- Gives cables a place to be tied along the front of a machine bay.
- Three upright lugs on a rail hold it, each 6 mm thick and drilled to suit. Their left faces are at 0, 220 and 940 mm along the rail.
- Its axis runs 32 mm above the rail, and cable ties must pass under it.
- The rail itself runs from −125 to 1,025, and nothing may stand out past its ends.
- Load: a 50 N pull anywhere between the lugs, with no more than 3 mm of sag.
- Wiped with disinfectant. One for each machine, 12 a year.

The widest gap between lugs is 714 mm, from 226 to 940, and it decides the diameter. A 12 mm round bar bends 50 × 714³ / (48 × 200,000 × 1,018) = 1.9 mm under the pull, at a stress of 53 MPa. A 10 mm bar would bend 3.9 mm, which is too much.

Round bar has no edges to chafe a cable, and wipes clean. With 12 mm there are 26 mm left between bar and rail for ties.

It is 304, sawn to 980 mm. That leaves 17 mm beyond each outer lug, enough to weld round the bar and well short of the rail's ends. The saw leaves sharp ends, and a hand that wipes the bar meets them, so both are chamfered 0.5 mm before it is welded in. No other work is needed.

The model, in build123d:

```python
"""Cable rod. It lies along X with the middle of its left end at the origin, 17 to the left of the first lug's left face and 32 above the rail.

CABLE_ROD_POSTS gives the left faces of the lugs from the outside of the bay's left post, 165 to the left of the first.
"""

from build123d import *

RIGHT = (1, 0, 0)
BACK = (0, 1, 0)
CABLE_ROD_D = 12
CABLE_ROD_POSTS = (165, 385, 1105)


def seat(origin, way, x=None):
    """A place whose z looks along way."""
    return Plane(Vector(origin), x_dir=x or (BACK if abs(Vector(way).X) > 0.9 else RIGHT), z_dir=way).location


def rods(points, way, d, length, mode=Mode.ADD):
    add([Solid.make_cylinder(d / 2, length, Plane(seat(p, way))) for p in points], mode=mode)


with BuildPart() as bar:
    rods([(0, 0, 0)], RIGHT, CABLE_ROD_D, CABLE_ROD_POSTS[-1] - CABLE_ROD_POSTS[0] + 40)
    chamfer(bar.edges().filter_by(GeomType.CIRCLE), 0.5)  # a hand that wipes the bar meets its ends

result = bar.part
```
